The output of a steering servo delivers 1.37 N m at stall to a 20 mm horn, over 180 degrees. Heights start under its lower bearing. Two 6 x 10 x 2.5 bearings carry it: one at 0 to 2.5 mm stands on a fixed boss and turns on its outer ring, the other at 7.5 to 10 mm sits in the cover. A ten-tooth pinion, module 0.5, shift +0.4, 20 degree pressure angle, drives it at 3.1 to 1 on 10.25 mm centres, with teeth from 1.3 to 5.15 mm; above it turns a wheel of 6.86 mm radius. The horn needs a 25-tooth spline, 5.9 mm across, from 11.7 to 15.7 mm, and an M3 screw. A 2 x 4 spring pin at 5.9 mm radius, opposite the pinion at neutral, stands 2 mm proud at 6.8 mm. A sensor coupler 5.8 x 3.2 x 1.6 starts at 2.7 mm. 20,000 a year.

Gear, shaft and spline are one piece, so no joint adds play. The stop pin needs metal round it, and its 3.8 mm pad fills gaps between teeth that never mesh, so a hob can't pass. Metal injection moulding makes pad, 31 teeth, spline and blind coupler slot together. The 16MnCr5 is then tapped, case-hardened below the spline, ground on both bearing seats and nickel plated with these seats masked, since even 5 µm of nickel would use up the upper one's 0.01 mm of play.

The teeth are 3.5 mm wide. A 12 mm skirt below them holds the lower bearing's outer ring in a 9.995 mm recess, relieved over the inner ring, which stands still.

The hub is 6.5 mm, because the wheel beside it leaves only 0.14 mm more. Its shoulder at 7.35 mm gives 0.15 mm of end play under the upper bearing, which pushes onto a 5.99 mm seat. Between the 5.1 mm spline root and the M3 thread, stall torque causes about 60 MPa of shear.

The model, in CadQuery:

```python
"""Output gear."""

import math
import cadquery as cq

CASE_H = 28.8
COLLAR_H = 1
STOP_R = 5.9
STOP_PIN_D = 2
STOP_PIN_IN = 2
STOP_PAD_D = 3.8
WHEEL_4 = (0.5, 31, -0.4)
PRESSURE_ANGLE = 20
WHEEL_THINNING = 0.03
FACE_1, FACE_2, FACE_3, FACE_4 = 1, 1.2, 2, 3.5
LEAD_IN = 0.3
PIN_FLANGE = (6, 0.3)
FLOOR_Z = 16.2
BOSS_Z = 20.6
END_PLAY = 0.15
COLLAR = 0.2
FACE_GAP = END_PLAY + COLLAR
WHEEL_1_Z = FLOOR_Z + PIN_FLANGE[1]
WHEEL_2_Z = WHEEL_1_Z + FACE_1 + FACE_GAP
WHEEL_4_Z = WHEEL_2_Z + FACE_2 + FACE_GAP
WHEEL_3_Z = WHEEL_4_Z + FACE_4 + FACE_GAP
PINION_TOP_Z = WHEEL_3_Z + FACE_3 + COLLAR
BUSH_Z = PINION_TOP_Z + END_PLAY
BEARING_BORE = 6
BEARING_D = 10
BEARING_W = 2.5
UPPER_Z, LOWER_Z, RING_RELIEF = BUSH_Z, BOSS_Z - BEARING_W, 0.2
HUB_Z = UPPER_Z - END_PLAY
METAL_PRESS = 0.005
JOURNAL_D = BEARING_BORE - 0.01
SKIRT_D, HUB_D, RELIEF_D = 12, 6.5, 8.8
SPLINE_TEETH, SPLINE_D, SPLINE_ROOT, SPLINE_L = 25, 5.9, 5.1, 4  # standard 25T servo spline
SPLINE_TOP = CASE_H + COLLAR_H + SPLINE_L
HORN_THREAD, HORN_DEPTH, HORN_DRILL, HORN_SINK = 3, 6, 7, 3.9  # M3 for the horn's screw
COUPLER_L = 5.8
COUPLER_W = 3.2
COUPLER_H = 1.6
COUPLER_Z = BOSS_Z + RING_RELIEF


def tan(degrees):
    return math.tan(math.radians(degrees))


def polar(radius, degrees):
    return radius * math.cos(math.radians(degrees)), radius * math.sin(math.radians(degrees))


def level(z):
    return cq.Workplane("XY", origin=(0, 0, z))


def turned(points):
    return cq.Workplane("XZ").polyline(points).close().revolve(360, (0, 0), (0, 1))


def tip_d(gear):
    module, teeth, shift = gear
    return module * (teeth + 2 + 2 * shift)


def root_d(gear):
    module, teeth, shift = gear
    return module * (teeth - 2.5 + 2 * shift)


def base_d(gear):
    return gear[0] * gear[1] * math.cos(math.radians(PRESSURE_ANGLE))


def half_tooth(gear, radius, thinning):
    """Half the angle that a tooth takes up at this radius."""
    module, teeth, shift = gear
    involute = lambda angle: math.tan(angle) - angle
    at_pitch = (math.pi / 2 + 2 * shift * tan(PRESSURE_ANGLE) - thinning / module) / teeth
    return math.degrees(at_pitch + involute(math.radians(PRESSURE_ANGLE)) - involute(math.acos(min(base_d(gear) / 2 / radius, 1))))


def gear_outline(plane, gear, thinning):
    """Involute teeth with round roots, one tooth on +x."""
    module, teeth, _ = gear
    tip, root, pitch = tip_d(gear) / 2, root_d(gear) / 2, 360 / teeth
    foot = max(base_d(gear) / 2, root + 0.3 * module)
    flank = [(r, half_tooth(gear, r, thinning)) for r in (foot + (tip - foot) * k / 4 for k in range(5))]
    outline = plane.moveTo(*polar(foot, -flank[0][1]))
    for at in (k * pitch for k in range(teeth)):
        rising, falling = [polar(r, at - a) for r, a in flank], [polar(r, at + a) for r, a in flank[::-1]]
        outline = (
            outline.spline(rising[1:], includeCurrent=True)
            .threePointArc(polar(tip, at), falling[0])
            .spline(falling[1:], includeCurrent=True)
            .threePointArc(polar(root, at + pitch / 2), polar(foot, at + pitch - flank[0][1]))
        )
    return outline.close()


def spline_outline(plane):
    pitch = 360 / SPLINE_TEETH
    tooth = ((SPLINE_ROOT / 2, -0.42 * pitch), (SPLINE_D / 2, -0.12 * pitch), (SPLINE_D / 2, 0.12 * pitch), (SPLINE_ROOT / 2, 0.42 * pitch))
    return plane.polyline([polar(r, 90 + k * pitch + a) for k in range(SPLINE_TEETH) for r, a in tooth]).close()


def output_gear_body(stock=0.0):
    """The output gear as moulded, z = 0 under its skirt; stock is left on the two bearing seats."""
    wheel, seat, seat_end, spline, top = (z - LOWER_Z for z in (WHEEL_4_Z, HUB_Z, UPPER_Z + BEARING_W, SPLINE_TOP - SPLINE_L, SPLINE_TOP))
    seat_r, bore_r, bore_h = JOURNAL_D / 2 + stock, (BEARING_D - METAL_PRESS) / 2 - stock, BEARING_W
    # the teeth are bevelled to lead the horn on
    bevel = turned([(0, spline), (SPLINE_D, spline), (SPLINE_D / 2, top - 0.2), (SPLINE_ROOT / 2 - 0.08, top), (0, top)])
    spline_end = spline_outline(level(spline)).extrude(SPLINE_L, taper=0.3).intersect(bevel)

    # pad round the stop pin, among teeth that never mesh
    pad = level(wheel).center(0, STOP_R).circle(STOP_PAD_D / 2).extrude(FACE_4)
    core = turned([(0, 0), (SKIRT_D / 2, 0), (SKIRT_D / 2, wheel + FACE_4), (HUB_D / 2, wheel + FACE_4), (HUB_D / 2, seat), (seat_r, seat),
                   (seat_r, seat_end), (SPLINE_D / 2 + 0.02, seat_end + LEAD_IN), (SPLINE_D / 2 + 0.005, spline), (0, spline)])
    # recess for the lower bearing, relieved over its inner ring
    recess = turned([(0, 0), (BEARING_D / 2 + 0.2, 0), (bore_r, 0.2 + stock), (bore_r, bore_h), (RELIEF_D / 2, bore_h),
                     (RELIEF_D / 2, bore_h + RING_RELIEF), (0, bore_h + RING_RELIEF)])
    coupler = level(COUPLER_Z - LOWER_Z).slot2D(COUPLER_L, COUPLER_W).extrude(COUPLER_H)
    stop_pin = level(wheel + FACE_4).center(0, STOP_R).circle(STOP_PIN_D / 2).extrude(-STOP_PIN_IN)
    return (
        gear_outline(level(wheel), WHEEL_4, WHEEL_THINNING)
        .extrude(FACE_4)
        .union(pad)
        .union(core)
        .union(spline_end)
        .cut(recess)
        .cut(coupler)
        .cut(stop_pin)
    )


horn_end = (0, 0, SPLINE_TOP - LOWER_Z)
result = (
    output_gear_body()
    .faces(">Z")
    .workplane(origin=horn_end)
    .cskHole(HORN_THREAD, HORN_SINK, 90, HORN_DEPTH)
    .faces(">Z")
    .workplane(origin=horn_end)
    .hole(2.5, HORN_DRILL)
)
```
